The fixed foot of a robot's waist, 400 a year, carries 1.4 kN m of tilting and 1,029 N m of twist, about 1.7 kN m if the waist overruns, into a pedestal with four M14 threads on a 266 mm square and two Ø10 dowels 147 mm before and behind the axis. Measured from its underside and the waist axis, a reducer's Ø130 output sits at height 100, with twelve M10 on Ø108, a Ø6 dowel at radius 54 and a grease seal; the turret turns above height 131, and its Ø12 stop pin at radius 138 dips to 119. A Ø32 harness loops at radius 113 in a trough with three M4 screws, a stop tongue needs two M12 at height 34, 28 mm each side of centre and 131 behind the axis, a 262 × 119 connector plate stands 232 behind, and brackets use M6 pairs on both sides, 158 out.

Nothing lifts this piece in service, so stiffness and price decide: ductile iron, sand cast. The shape is a drum with a column inside. The reducer sits on the column, and the harness has the ring between, from radius 77 to 139 mm at its floor.

The column is hollow from below, with walls of about 9.5 mm, so the twelve M10 screws go up through a 14 mm web into the reducer. That must happen before the base is on its pedestal. A Ø130 pilot centres the reducer. The dowel enters a radial slot with 0.5 mm of float each way, so it only fixes the angle and can't fight the pilot.

The drum flares into four feet, 20 mm thick under the M14 heads. Its wall is 11 mm, but the top 22 mm are bored to Ø290 to let the stop pin pass with 1 mm to spare. This leaves a rim of about 5 mm, which carries no load. A thickened block inside takes the tongue's M12 threads.

The part in CadQuery (millimetres):

```python
"""Base."""

import math
import cadquery as cq


def polar(r, angle, at=(0, 0)):
    return at[0] + r * math.cos(math.radians(angle)), at[1] + r * math.sin(math.radians(angle))


def ring(count, d, start=0.0, at=(0, 0)):
    return [polar(d / 2, start + 360 * k / count, at) for k in range(count)]


def grid(wide, high, at=(0, 0)):
    return [(at[0] + u * wide / 2, at[1] + v * high / 2) for u in (-1, 1) for v in (-1, 1)]


DRAFT, STOCK, LEAD, PLAY = 1.5, 3, 0.5, 0.04  # on castings; lead-in chamfer; off the diameter of a pilot
PITCH = {3: 0.5, 4: 0.7, 5: 0.8, 6: 1, 8: 1.25, 10: 1.5, 12: 1.75, 14: 2}
TAP_DRILL = {3: 2.5, 4: 3.3, 5: 4.2, 6: 5, 8: 6.8, 10: 8.5, 12: 10.2, 14: 12}
CLEAR = {3: 3.4, 4: 4.5, 5: 5.5, 6: 6.6, 8: 9, 10: 11, 12: 13.5, 14: 15.5}
CAP_HEAD = {3: (5.5, 2.5), 4: (7, 3), 5: (8.5, 4), 6: (10, 5), 8: (13, 6), 10: (16, 8), 12: (18, 10), 14: (21, 12)}  # head, key
RV_40 = dict(d=190, out=130, face=34, out_pcd=108, out_screw=10, face_seal=91)
CARRIER_SCREWS = 12
CARRIER_PILOT = 4
DOWEL = 6
GREASE_PCD = 36
DOWEL_FLOAT = 0.5  # a carrier's dowel may lie so far each way along its slot
CORD = 1.5
GLAND_DEEP = 1.15
TIE_AHEAD = 16
TAG = (18, 8)
TAG_PITCH = 11
BASE_DOWELS = ring(2, 294)
DRUM, DRUM_H, DRUM_WALL, FOOT_PITCH, FOOT_H = 300, 130, 11, 266, 20
FEET = grid(FOOT_PITCH, FOOT_PITCH)
FOOT = [(45, 0), (36, 0), (28, 2), (21, 11), (15, 28), (10, 44), (6, 54), (3, 59), (0, 61)]  # degrees off the diagonal, reach past the drum
FLARE = [(-STOCK, 1, 6), (10, 0.98, 5.4), (23, 0.925, 4.5), (36, 0.76, 3.2), (49, 0.49, 2.2), (62, 0.22, 1.6), (75, 0.05, 1.2), (88, 0.005, 0.8),
         (99, 0, 0.5), (110, 0, 0.2), (121, 0, -0.1), (DRUM_H + STOCK, 0, -0.4)]  # height, share of the foot's reach, growth of the drum
BOX_X, BOX_FRONT, BOX_W, BOX_NECK, BOX_Z, BOX_WALL = -232, -166, 262, 212, (8, 127), 10
PAD_X = 46
PAD_Y = 158
PAD_Z = 21
PAD_PITCH = 19
RING_FLOOR, RELIEF_H, DRAINS, FOOT_EARTH, FOOT_EARTH_Y = DRUM_WALL + 1, 5, ring(2, 262, 90), (-133, 11), 158
GREASE_WAY = (24, 42)  # where the waist's grease outlet tube leaves the column
LOOP_R, LOOP_TIE_TURN, LOOP_TROUGH = 113, -112, (-105, 85)
LOOP_TIE = polar(-TIE_AHEAD, LOOP_TIE_TURN + 90, polar(LOOP_R, LOOP_TIE_TURN))
TROUGH_TURN = sum(LOOP_TROUGH) / 2
TROUGH_SCREWS = (-75, 0, 75)
STOP_PIN_D, STOP_PIN_AT, TONGUE_X, TONGUE_T, TONGUE_SCREWS = 12, (138, 0), -131, 10, ring(2, 56, 0, (0, 34))
TONGUE_DEPTH = 22
WAIST_SEAT = 134
ARM_WEB = 14

WAIST_FACE = WAIST_SEAT - RV_40["face"]
COLUMN_ROOF = WAIST_FACE - ARM_WEB - 2
BOX_MID, BOX_H = sum(BOX_Z) / 2, BOX_Z[1] - BOX_Z[0]
PAD_SCREWS = grid(2 * PAD_X, PAD_PITCH, (0, PAD_Z))
BOX_SCREWS = [(side * (BOX_W - BOX_WALL) / 2, z) for side in (1, -1) for z in (21, 67.5, 114)] + grid(80, BOX_H - BOX_WALL, (0, 67.5))
LOOP_SCREWS = [LOOP_TIE, *(polar(LOOP_R, TROUGH_TURN + angle) for angle in TROUGH_SCREWS)]
TAG_AT = (-178, 0)


def level(z):
    return cq.Workplane("XY", origin=(0, 0, z))


def rounded(work, wide, high, r, length):
    """Blocks with rounded corners, extruded from the points of a workplane."""
    along = cq.selectors.ParallelDirSelector(work.plane.zDir)
    return work.rect(wide, high).extrude(length).edges(along).fillet(r)


def boss(wide, high, r, at, root, tip, edge=0.0):
    """A drafted extrusion that has its given size at its tip, with a rounded edge there."""
    grow = (tip - root) * math.tan(math.radians(DRAFT))
    outline = cq.Sketch().rect(wide + 2 * grow, high + 2 * grow).vertices().fillet(r + grow)
    solid = cq.Workplane("XY", origin=(*at, root)).placeSketch(outline).extrude(tip - root, taper=DRAFT)
    return solid.faces(">Z").edges().fillet(edge) if edge else solid


def blend(body, tool, r):
    """Adds a boss, with a fillet where it meets the wall."""
    old = cq.Compound.makeCompound(body.edges().vals() + tool.edges().vals())

    def is_seam(edge):
        return cq.Vertex.makeVertex(*edge.positionAt(0.5).toTuple()).distance(old) > 1e-3

    return body.union(tool).edges().filter(is_seam).fillet(r)


def drilled(work, spots, d, depth, drill, deep, point=140):
    """Blind holes along the workplane's normal: d wide to depth, then as drilled, with the drill's point."""
    tip = deep + drill / 2 / math.tan(math.radians(point / 2))
    hole = (
        cq.Workplane("XZ")
        .polyline([(0, 0), (d / 2, 0), (d / 2, depth), (drill / 2, depth), (drill / 2, deep), (0, tip)])
        .close()
        .revolve(360, (0, 0, 0), (0, 1, 0))
        .val()
    )
    return work.pushPoints(spots).eachpoint(lambda loc: hole.moved(loc), True)


def tapped(work, spots, d, depth):
    return drilled(work, spots, d, depth, TAP_DRILL[d], depth + 3 * PITCH[d])


def flared(z, share, grow):
    """A level section of the base: the drum, drawn out toward its four feet."""
    points = [cq.Vector(*polar(DRUM / 2 + grow + share * reach, corner + angle), z)
              for corner in (225, 315, 45, 135) for angle, reach in [(-a, r) for a, r in FOOT] + FOOT[-2:0:-1]]
    return cq.Wire.assembleEdges([cq.Edge.makeSpline(points, periodic=True, parameters=list(range(len(points) + 1)))])


def base_skin():
    box = rounded(cq.Workplane("YZ", origin=(BOX_X - STOCK, 0, BOX_MID)), BOX_W, BOX_H, 14, BOX_FRONT - BOX_X + STOCK)
    neck_back, neck_front = BOX_FRONT - 18, -60
    skin = (
        cq.Workplane(obj=cq.Solid.makeLoft([flared(*row) for row in FLARE]))
        .union(box.faces(">X").edges().fillet(5))
        .union(boss(neck_front - neck_back, BOX_NECK, 14, ((neck_back + neck_front) / 2, 0), -STOCK, BOX_Z[1], 10))
    )
    pads = [boss(22, 30, 4, at, -STOCK, 43, 3).val() for at in grid(2 * PAD_X, 2 * (PAD_Y + STOCK - 15))]
    skin = blend(skin, cq.Workplane("XY").newObject(pads), 3)
    skin = blend(skin, boss(24, 30, 4, (147, 0), -STOCK, 42, 3), 3)
    skin = blend(skin, boss(TAG[1] + 3, TAG[0] + 4, 2, TAG_AT, DRUM_H + STOCK - 14, DRUM_H + STOCK), 1.5)
    low, high = FOOT_H + STOCK, 80
    for x, y in FEET:
        wide = 18 + (high - low) * math.tan(math.radians(3))
        skin = skin.cut(cq.Workplane(obj=cq.Solid.makeCone(18, wide, high - low, cq.Vector(x, y, low), cq.Vector(0, 0, 1))))
    return skin


def base_room():
    """The ring in which the harness loops round the reducer's column, the connector box, and the hollow under the column"""
    top, inside = WAIST_FACE + CARRIER_PILOT + STOCK, DRUM / 2 - DRUM_WALL
    profile = (
        cq.Sketch()
        .polygon([(0, top), (75, top), (77, DRUM_WALL + 1), (inside, DRUM_WALL + 1), (inside + 1, DRUM_H + 20), (0, DRUM_H + 20), (0, top)])
        .vertices("<Y")
        .fillet(5)
    )
    neck_low, neck_high = BOX_Z[0] + BOX_WALL, 110
    hollow = cq.Solid.makeCone(66 + (COLUMN_ROOF + 20) * math.tan(math.radians(1)), 66, COLUMN_ROOF + 20, cq.Vector(0, 0, -20), cq.Vector(0, 0, 1))
    # the cast dish in the carrier's seat, under the reducer's spur gears
    dish_r = RV_40["face_seal"] / 2 - 2.5
    dish = cq.Solid.makeCone(dish_r, dish_r + 17 * math.tan(math.radians(5)), 17, cq.Vector(0, 0, WAIST_FACE - 5), cq.Vector(0, 0, 1))
    return (
        cq.Workplane("XZ")
        .placeSketch(profile)
        .revolve(360, (0, 0, 0), (0, 1, 0))
        .union(rounded(cq.Workplane("YZ", origin=(BOX_X - 20, 0, BOX_MID)), BOX_W - 2 * BOX_WALL, BOX_H - 2 * BOX_WALL, 14 - BOX_WALL,
                       BOX_FRONT - BOX_WALL - BOX_X + 20))
        .union(rounded(cq.Workplane("YZ", origin=(BOX_FRONT - 20, 0, (neck_low + neck_high) / 2)), BOX_NECK - 2 * BOX_WALL, neck_high - neck_low, 10,
                       -90 - BOX_FRONT + 20))
        # carries the stop tongue
        .cut(rounded(level(5).center(TONGUE_X + (TONGUE_DEPTH - STOCK) / 2, 0), TONGUE_DEPTH + STOCK, 84, 4, 42))
        .union(cq.Workplane("YZ", origin=(-80, 0, 0)).pushPoints([GREASE_WAY]).circle(11).extrude(40))
        .union(cq.Workplane(obj=hollow).faces(">Z").edges().fillet(3))
        .union(cq.Workplane(obj=dish).faces("<Z").edges().fillet(2))
    )


piece = base_skin().cut(base_room())

# faces milled right across: the bottom, the top and the back of the connector box
piece = piece.intersect(cq.Workplane("XY", origin=(BOX_X, 0, 0)).box(600, 600, DRUM_H, centered=(False, True, False)))

# face, pilot and O-ring step for the carrier
pilot_top = WAIST_FACE + CARRIER_PILOT
gland_r, pilot_r, face_r = RV_40["face_seal"] / 2 + CORD, RV_40["out"] / 2, RV_40["d"] / 2 - 2
seat = (
    cq.Workplane("XZ")
    .polyline([(0, WAIST_FACE - GLAND_DEEP), (gland_r, WAIST_FACE - GLAND_DEEP), (gland_r, WAIST_FACE), (pilot_r, WAIST_FACE),
               (pilot_r, pilot_top - LEAD), (pilot_r + LEAD, pilot_top), (face_r, pilot_top), (face_r, pilot_top + STOCK), (0, pilot_top + STOCK)])
    .close()
    .revolve(360, (0, 0, 0), (0, 1, 0))
)
# dowel slot, grease drains and spot-faced screw circle
slot_w = DOWEL + PLAY  # radial: the pilot centres, and the dowel only clocks
carrier_screws = ring(CARRIER_SCREWS, RV_40["out_pcd"], 15)
piece = (
    piece.cut(seat)
    .cut(level(WAIST_FACE - 8.5).center(RV_40["out_pcd"] / 2, 0).slot2D(2 * DOWEL_FLOAT + slot_w, slot_w).extrude(8.5))
    .cut(level(COLUMN_ROOF).pushPoints(ring(2, GREASE_PCD)).circle(4).extrude(ARM_WEB + 2))
    .cut(level(COLUMN_ROOF).pushPoints(carrier_screws).circle(CLEAR[RV_40["out_screw"]] / 2).extrude(ARM_WEB + 2))
    .cut(level(COLUMN_ROOF).pushPoints(carrier_screws).circle((CAP_HEAD[RV_40["out_screw"]][0] + 1) / 2).extrude(2))
)

# feet
piece = (
    piece.cut(level(0).pushPoints(FEET).circle(CLEAR[14] / 2).extrude(FOOT_H + STOCK))
    .cut(level(FOOT_H).pushPoints(FEET).circle(16).extrude(STOCK))
)

# side pads
pad_faces = rounded(cq.Workplane("XZ", origin=(0, PAD_Y + STOCK + 2, PAD_Z)).pushPoints([(PAD_X, 0), (-PAD_X, 0)]), 32, 60, 9, STOCK + 2)
pad_taps = tapped(cq.Workplane("XZ", origin=(0, PAD_Y, 0)), PAD_SCREWS, 6, 14)
for turn in (0, 180):
    piece = piece.cut(pad_faces.rotate((0, 0, 0), (0, 0, 1), turn)).cut(pad_taps.rotate((0, 0, 0), (0, 0, 1), turn))

# connector box, underside and stop pin's track
piece = (
    piece.cut(tapped(cq.Workplane("YZ", origin=(BOX_X, 0, 0)), BOX_SCREWS, 5, 11))
    .cut(level(0).pushPoints(LOOP_SCREWS).circle(2).extrude(RING_FLOOR))
    .cut(drilled(level(0), BASE_DOWELS, 10, 10.5, 9.8, 12))
    .cut(level(RELIEF_H).pushPoints(DRAINS).circle(3).extrude(RING_FLOOR - RELIEF_H))
    .cut(rounded(level(0).pushPoints(ring(2, DRUM - 4, 90)), 48, 48, 11, RELIEF_H))
    .cut(level(108).circle(STOP_PIN_AT[0] + STOP_PIN_D / 2 + 1).extrude(DRUM_H - 108))
)

# earth screw
piece = (
    piece.cut(cq.Workplane("XZ", origin=(0, FOOT_EARTH_Y + 6, 0)).pushPoints([FOOT_EARTH]).circle(6).extrude(6))
    .cut(tapped(cq.Workplane("XZ", origin=(0, FOOT_EARTH_Y, 0)), [FOOT_EARTH], 5, 9))
)

# the front's relief and notch
piece = (
    piece.cut(rounded(level(0).center(DRUM / 2 + 17, 0), 26, 60, 11, 3))
    .cut(rounded(level(DRUM_H - 4).center(DRUM / 2 + 2, 0), 10, 8, 3, 4))
)

# stop tongue's seat
piece = (
    piece.cut(rounded(cq.Workplane("YZ", origin=(TONGUE_X - TONGUE_T - 1, 0, 40.5)), 108, 43, 11, TONGUE_T + 1))
    .cut(cq.Workplane("YZ", origin=(TONGUE_X, 0, 0)).pushPoints(TONGUE_SCREWS).circle(6).extrude(TONGUE_DEPTH))
)

# zero tag; its pad is faced level with the drum
tag_face = cq.Workplane(cq.Plane(origin=(0, 0, DRUM_H), xDir=(1, 0, 0), normal=(0, 0, -1)))
piece = piece.cut(tapped(tag_face, ring(2, TAG_PITCH, -90, TAG_AT), 3, 5))

result = piece
```
